All the power electronics of a 48 V vehicle are wired on the bench on one carrier, which then slides 1 m into a steel box 435 mm wide inside and lies flat on its 2.5 mm floor; M6 screws come up from below at (±20, −110), (±170, 235) and (±170, 730) mm. It holds, with M5 through feet mostly 3 mm thick: four drives on 142 × 160 patterns centred at (±115, ±108); units with screws ±98 about (0, 275), ±43 about (140, 395) and (25, 395), ±38 about (85, 337), ±33 about (153, 300), ±63 about (120, 520), ±73 about (−115, 385) and ±80 about (−100, 520); a socket bracket at (±22, −190 and −160); and cable posts at (±43, 0 and 452). A circuit board needs M3 on 110 × 70 about (−100, 660). The battery's rails end at y −218, the box at 830. Yearly need: 50.

Everything is screwed down from above while the underside lies on the box's floor, so no nut or screw end may show below. That calls for a plate thick enough to thread. At 8 mm, a 10 mm long M5 screw through a 3 mm foot gets 7 mm of thread and stays inside; an M6 × 10 from below gets 7.5.

I choose 6061. The plate is 400 × 965 mm and weighs 8.3 kg, where steel would be 24, and it spreads the drives' heat. It runs from y −215, just behind the battery's rails, to 750, 20 past the last M6 screws. The width leaves 17.5 mm a side in the box.

The outline is laser cut with 8 mm corners. The fifty holes are then drilled and tapped right through: six M6, forty M5 and four M3.

CAD program (CadQuery, mm):

```python
"""Equipment plate."""

import cadquery as cq

ENTRY_Y = 108
SLED_W, SLED_Y, SLED_T = 400, (-215, 750), 8
SLED_SCREWS = [(x, y) for x in (-20, 20) for y in (-110,)] + [(x, y) for x in (-170, 170) for y in (235, 730)]
DRIVE_X = 115
DRIVE_SCREWS = [(x, y) for x in (-71, 71) for y in (-80, 80)]
EAR = 8
SWITCHGEAR = {
    "Distribution block": ([(0, 275)], (180, 60, 45), {"drive 1": (-35, -15), "drive 2": (35, -15), "drive 3": (70, -15), "drive 4": (-70, -15),
                                                       "minus": (-20, 15), "plus": (20, 15), "converter": (-55, 15), "brakes": (-78, 15), "chopper": (60, 15)}),
    "Contactor": ([(140, 395), (25, 395)], (70, 70, 70), {"out": (-15, -15), "in": (15, 15), "tap": (20, -20), "coil": (24, -3), "mirror": (-14, 24)}),
    "Precharge relay": ([(85, 337)], (60, 30, 35), {"in": (20, 0), "coil": (0, 0), "out": (-20, 0)}),
    "Control fuse": ([(153, 300)], (50, 30, 40), {"in": (14, 0), "out": (-14, 0)}),
    "Brake chopper": ([(120, 520)], (110, 120, 60), {"supply": (-44, -45), "thermal switch": (-44, 45)}),
    "Converter": ([(-115, 385)], (130, 100, 35), {"plus": (40, -25), "minus": (15, -35), "relay": (-40, 25), "board": (20, 25)}),
}
RAIL_AT = (-100, 520)
RAIL_SCREWS = 160
BOARD_AT = (-100, 660)
BOARD_PITCH = (110, 70)
BRACKET_L = 70
BRACKET_HOLES = [(x, y) for x in (15, 45) for y in (-22, 22)]
LEAD_POST_YS = (0, 452)
LEAD_POST_SCREWS = 86
LEAD_POST_HOLES = [(side * LEAD_POST_SCREWS / 2, 0) for side in (-1, 1)]
BRACKET_BOLTS = [(y, SLED_Y[0] + BRACKET_L - x) for x, y in BRACKET_HOLES]
LEAD_POST_BOLTS = [(x, y) for y in LEAD_POST_YS for x, _ in LEAD_POST_HOLES]
DRIVE_BOLTS = [(sx * DRIVE_X + x, sy * ENTRY_Y + y) for sx in (-1, 1) for sy in (-1, 1) for x, y in DRIVE_SCREWS]
SWITCHGEAR_BOLTS = [(x + side * (size[0] / 2 + EAR), y) for spots, size, _ in SWITCHGEAR.values() for x, y in spots for side in (-1, 1)]
RAIL_BOLTS = [(RAIL_AT[0] + side * RAIL_SCREWS / 2, RAIL_AT[1]) for side in (-1, 1)]
BOARD_HOLES = [(sx * BOARD_PITCH[0] / 2, sy * BOARD_PITCH[1] / 2) for sx in (-1, 1) for sy in (-1, 1)]
BOARD_BOLTS = [(BOARD_AT[0] + x, BOARD_AT[1] + y) for x, y in BOARD_HOLES]
SLED_THREADS = {6: SLED_SCREWS, 5: DRIVE_BOLTS + SWITCHGEAR_BOLTS + RAIL_BOLTS + BRACKET_BOLTS + LEAD_POST_BOLTS, 3: BOARD_BOLTS}


part = (
    cq.Workplane("XY")
    .box(SLED_W, SLED_Y[1] - SLED_Y[0], SLED_T, centered=(True, True, False))
    .translate((0, sum(SLED_Y) / 2, 0))
    .edges("|Z")
    .fillet(8)
)
for size, spots in SLED_THREADS.items():
    part = part.cut(cq.Workplane("XY").pushPoints(spots).circle(size / 2).extrude(SLED_T))

result = part
```
